Needed: 1,500 couplings a year to join a stepper motor to a ball screw.

- Both shafts are 8 mm across and in line, with their ends 1 mm apart. Each offers 12 mm to grip.
- Between the motor's plate and the shoulder of the screw there are 26 mm.
- Torque up to 1.2 N m, in both directions, at up to 1,200 rpm, without backlash.
- The screw has no bearing of its own at this end. The coupling must carry it on the motor's shaft, with up to about 90 N sideways.
- At the end of travel the nut's steel face, with a 16.6 mm opening, runs against the coupling's end with up to about 410 N, where friction stalls the motor. That end then dips 0.5 mm into a 28 mm bore.
- Each shaft must be released by itself, with a hex key from one side.

Because it has to carry the screw's end, the coupling must be rigid: one piece of 6061-T6, 20 mm across and 25 mm long. Equal shafts allow a single 8 mm bore, reamed right through in the lathe, so both halves are in line by themselves.

A 0.6 mm slit along one side lets the bore close. A cross slit through half the section parts the two jaws, so each M3 screw grips its own shaft. Both heads lie on the same side. At 1.6 N m a screw pulls 1.6 / (0.2 × 0.003) = 2.7 kN, and with friction of 0.15 on an 8 mm shaft that holds about 3.2 N m, well over the motor's 1.2.

The screws sit 6.5 mm off the axis, close to the bore; their heads and tips stand slightly out of the round. They lie far enough from the end to stay out of the 28 mm bore.

The end face, inside its 0.7 mm chamfer, meets the nut on 55 mm². That is 7.5 MPa at 410 N. Lengthwise the clamp holds about 800 N.

The part in OpenSCAD (millimetres):

```openscad
// Coupling. The long slit opens toward +X; the cross slit parts the two jaws on the -Y side, where the screw heads lie.

$fn = 96;

eps = 0.01;
EDGE = 0.3;  // edge break and chamfer of holes
COUPLING_D = 20;
COUPLING_L = 25;
COUPLING_BORE = 8;
COUPLING_CHAMFER = 0.7;
SLIT = 0.6;
CLAMP_OFFSET = 6.5;
CLAMP_SPAN = 13.5;
CLAMP_SEAT = 4;
CLAMP_THREAD = 3;
CLAMP_HOLE = 3.2;
CLAMP_CBORE = 6;

CLAMPS = [for (side = [-1, 1]) (COUPLING_L + side * CLAMP_SPAN) / 2];

// Chamfered sleeve with its bore
module sleeve() {
    r = COUPLING_D / 2;
    bore = COUPLING_BORE / 2;
    rotate_extrude()
        polygon([
            [bore + EDGE, 0],
            [r - COUPLING_CHAMFER, 0],
            [r, COUPLING_CHAMFER],
            [r, COUPLING_L - COUPLING_CHAMFER],
            [r - COUPLING_CHAMFER, COUPLING_L],
            [bore + EDGE, COUPLING_L],
            [bore, COUPLING_L - EDGE],
            [bore, EDGE]
        ]);
}

// Screw hole along +z: head, clearance and thread
module clamp_hole() {
    cylinder(d = CLAMP_CBORE, h = COUPLING_D / 2 - CLAMP_SEAT);
    cylinder(d = CLAMP_HOLE, h = COUPLING_D / 2);
    cylinder(d = CLAMP_THREAD, h = COUPLING_D);
}

difference() {
    sleeve();

    for (z = CLAMPS)
        translate([CLAMP_OFFSET, -COUPLING_D / 2, z])
            rotate([-90, 0, 0])
                clamp_hole();

    // Long slit
    translate([0, -SLIT / 2, -eps])
        cube([COUPLING_D, SLIT, COUPLING_L + 2 * eps]);

    // Cross slit
    translate([-COUPLING_D, -COUPLING_D, (COUPLING_L - SLIT) / 2])
        cube([2 * COUPLING_D, COUPLING_D, SLIT]);
}
```
